The front end of this actuator needs a cap that guides the push rod, wipes it and stops the stroke. Datum is the joint with the barrel, z = 0, z forward.

The barrel is 72 square with 6.5 bevels and has a register 64 wide, 3.4 deep. Past the register, ribs and rails leave a circle of 50 free. An O-ring 64 x 1.5 lies in a step at the register's mouth, 68 wide and 1.15 deep, and seals against the cap's joint face. Four M5 tie rods at ±27, ±27 end at z = 8; their nuts are 8 across flats and 4.7 thick, tightened with a socket. The rod is 24.9 in diameter. It runs in a bought bush 25 x 28 x 20 and a press-in wiper 25 x 33 x 4.

At the end of travel a flange on the rod meets a polyurethane ring, 42 x 33 x 3, at z = −14, and 2 mm must then remain between metal faces. The moving load brings 0.8 J to a run-in, and the spinning motor adds to it.

Every millimetre in front adds to the installed length. Dust and splashes. 500 a year.

A 20 mm bush in front of the joint would lengthen the unit, so I put most of it behind. A boss 46 across reaches 12 mm into the barrel, and the plate itself is only 8 thick. The boss's end face, at z = −12, holds the bumper in a groove 1 deep, which gives the 2 mm between metal faces.

A nose 38 across and 5 high takes the wiper. Between wiper and bush stays a 1 mm land with a 26 mm bore, which the bush is pressed against.

The piece is milled from 6061. Spigot and bush seat are cut in one set-up, because any offset between them would push the rod sideways.

The nuts sit in pockets 13 across, for the socket, and 6 deep, so they end below the face. Only 2 mm of plate remains under each nut, and that has to carry the tie rod's pull.

CAD program (FreeCAD, mm):

```python
"""Front cap. Its joint face lies on z = 0, and the nose points to +Z. The boss behind it holds the bush and the bumper."""

import FreeCAD as App
import Part
from FreeCAD import Vector

LEAD_IN = 0.5
CLEAR = {3: 3.4, 4: 4.5, 5: 5.5, 6: 6.6, 8: 9, 10: 11}
SPIGOT_D, SPIGOT_H, SPIGOT_PLAY = 64, 3, 0.06
BARREL_W = 72
BARREL_BEVEL = 6.5
PORT_SPAN = 54
CAP_T = 8
NOSE_D, NOSE_H, NOSE_BORE = 38, 5, 26
CAP_SEAT_D, CAP_SEAT_DEPTH = 13, 6  # room for a socket on the tie rods' nuts
BUSH_D = 28
BUSH_L = 20
BUSH_BOSS_D, BUSH_BOSS_H = 46, BUSH_L - CAP_T
WIPER_D = 33
WIPER_H = 4
FRONT_BUMPER = (42, 33, 3)
BUMPER_SEAT, BUMPER_PLAY = 1, 0.4
PORTS = [(a * PORT_SPAN / 2, b * PORT_SPAN / 2) for a, b in ((1, 1), (-1, 1), (-1, -1), (1, -1))]
UP, DOWN = Vector(0, 0, 1), Vector(0, 0, -1)


def bore(d, depth, z, direction, lead_in=0):
    """A flat-bottomed bore on the axis, with its mouth at z."""
    mouth = Vector(0, 0, z)
    tool = Part.makeCylinder(d / 2, depth, mouth, direction)
    if lead_in:
        tool = tool.fuse(Part.makeCone(d / 2 + lead_in, d / 2, lead_in, mouth, direction))
    return tool


def barrel_outline():
    h = BARREL_W / 2
    c = h - BARREL_BEVEL
    points = [(h, -c), (h, c), (c, h), (-c, h), (-h, c), (-h, -c), (-c, -h), (c, -h), (h, -c)]
    return Part.Face(Part.makePolygon([Vector(x, y, 0) for x, y in points]))


cap = barrel_outline().extrude(Vector(0, 0, CAP_T))
spigot = Part.makeCylinder((SPIGOT_D - SPIGOT_PLAY) / 2, SPIGOT_H, Vector(0, 0, -SPIGOT_H))
nose = Part.makeCylinder(NOSE_D / 2, NOSE_H, Vector(0, 0, CAP_T))
cap = cap.fuse(spigot).fuse(nose).removeSplitter()
ends = sorted(cap.Edges, key=lambda e: e.CenterOfMass.z)
cap = cap.makeChamfer(LEAD_IN, [ends[0], ends[-1]])
cap = cap.fuse(Part.makeCylinder(BUSH_BOSS_D / 2, BUSH_BOSS_H, Vector(0, 0, -BUSH_BOSS_H))).removeSplitter()

cap = cap.cut(bore(BUSH_D, BUSH_L, -BUSH_BOSS_H, UP, LEAD_IN))
cap = cap.cut(bore(WIPER_D, WIPER_H, CAP_T + NOSE_H, DOWN, LEAD_IN))
cap = cap.cut(bore(NOSE_BORE, CAP_T + NOSE_H, CAP_T + NOSE_H, DOWN))

seat = Part.makeCylinder((FRONT_BUMPER[0] + BUMPER_PLAY) / 2, BUMPER_SEAT, Vector(0, 0, -BUSH_BOSS_H))
core = Part.makeCylinder((FRONT_BUMPER[1] - BUMPER_PLAY) / 2, BUMPER_SEAT, Vector(0, 0, -BUSH_BOSS_H))
cap = cap.cut(seat.cut(core))

for x, y in PORTS:
    top = Vector(x, y, CAP_T)
    cap = cap.cut(Part.makeCylinder(CLEAR[5] / 2, CAP_T, top, DOWN))
    cap = cap.cut(Part.makeCylinder(CAP_SEAT_D / 2, CAP_SEAT_DEPTH, top, DOWN))

result = cap.removeSplitter()
Part.show(result)
```
